At 36,000 rpm the wires in a rotor slot press outward with 420 N, spread over 55 mm of length. This part closes the slot and holds them in. It slides in from one end after winding.

Radii and distances are from the rotor's axis, in mm:
- The slot's mouth is 1.6 wide, with rounds of 0.25 on its inner edges. The tooth lips' undersides lie at 15.1.
- The slot's walls belong to parallel teeth, 2.4 wide and 30 degrees apart. A 0.25 film covers the walls out to 14.7.
- The wires may fill the slot out to 14.5.
- At each end of the core stands an end insulator with lacing pegs that reach 3 past the core's face. Cover the wire as far as that.

Keep 2 mm of creepage from wire to core. The winding reaches 120 °C, and resin sets the part in place. Each rotor has 12; that makes 2.4 million a year.

The wedge is a shallow channel, 0.5 mm thick, with its back curved to bear under the lips at 15.1 mm. It is 4.8 wide, so it has 1.3 mm of lip to bear on at each side, beyond the rounded edge.

Over the mouth it bends as a short beam. Of 7.6 N per mm of length, about 4.6 falls on the 2.1 mm between the rounded edges: 6 x (4.6 x 2.1 / 8) / 0.5² = 29 MPa. Phenolic laminate bears that at 120 °C, and insulates.

A flat strip would leave the wire a short way round its edge to the core. So the channel has legs that reach in to 12.9 and lap the film by 1.8. The wire with the shortest way lies against the film right below a leg: up the leg's side and over the film, it has 1.8 / cos 15° + 0.25 = 2.1 mm. Legs that reach in to 13.35 would do for a wire inside the channel, which has the 0.5 under the leg to cross as well, but would leave the one below only 1.4 + 0.25 = 1.65 mm, 0.35 short of the need. Play of 0.1 a side lets it slide.

One section from end to end means it is simply cut from a channel, 61 mm long: the core and 3 mm at each end.

CAD program (CadQuery, mm):

```python
"""Slot wedge."""

from math import asin, cos, degrees, radians, sin, tan
import cadquery as cq

PLAY = 0.1
SLOTS, SHEETS, SHEET_T = 12, 110, 0.5
CORE_L = SHEETS * SHEET_T
SLOT_PITCH = 360 / SLOTS
SLOT_TOP = 15.1
TOOTH_W = 2.4
PEG_END = 3
LINER_T = 0.25
WEDGE_T = 0.5
LEG_R = 12.9  # the wedge's legs lap the liner, for 2 mm of creepage to the core even from a wire right below them
WEDGE_R = SLOT_TOP - WEDGE_T
WEDGE_L = CORE_L + 2 * PEG_END


def polar(r, angle):
    return r * cos(radians(angle)), r * sin(radians(angle))


def slot_angle(r, lining):
    """From the middle of a slot to its wall."""
    return SLOT_PITCH / 2 - degrees(asin((TOOTH_W / 2 + lining) / r))


def slot_room(top, lining=0):
    """A slot between two parallel-sided teeth, from LEG_R out to the radius top."""
    lean, a = radians(SLOT_PITCH / 2), slot_angle(top, lining)
    leg_y = LEG_R * tan(lean) - (TOOTH_W / 2 + lining) / cos(lean)
    return (
        cq.Workplane("XY")
        .moveTo(LEG_R, -leg_y)
        .lineTo(*polar(top, -a))
        .threePointArc((top, 0), polar(top, a))
        .lineTo(LEG_R, leg_y)
        .close()
        .extrude(WEDGE_L)
    )


def make_slot_wedge():
    outside = slot_room(SLOT_TOP, LINER_T + PLAY)
    inside = slot_room(WEDGE_R, LINER_T + PLAY + WEDGE_T)
    return outside.cut(inside)


result = make_slot_wedge()
```
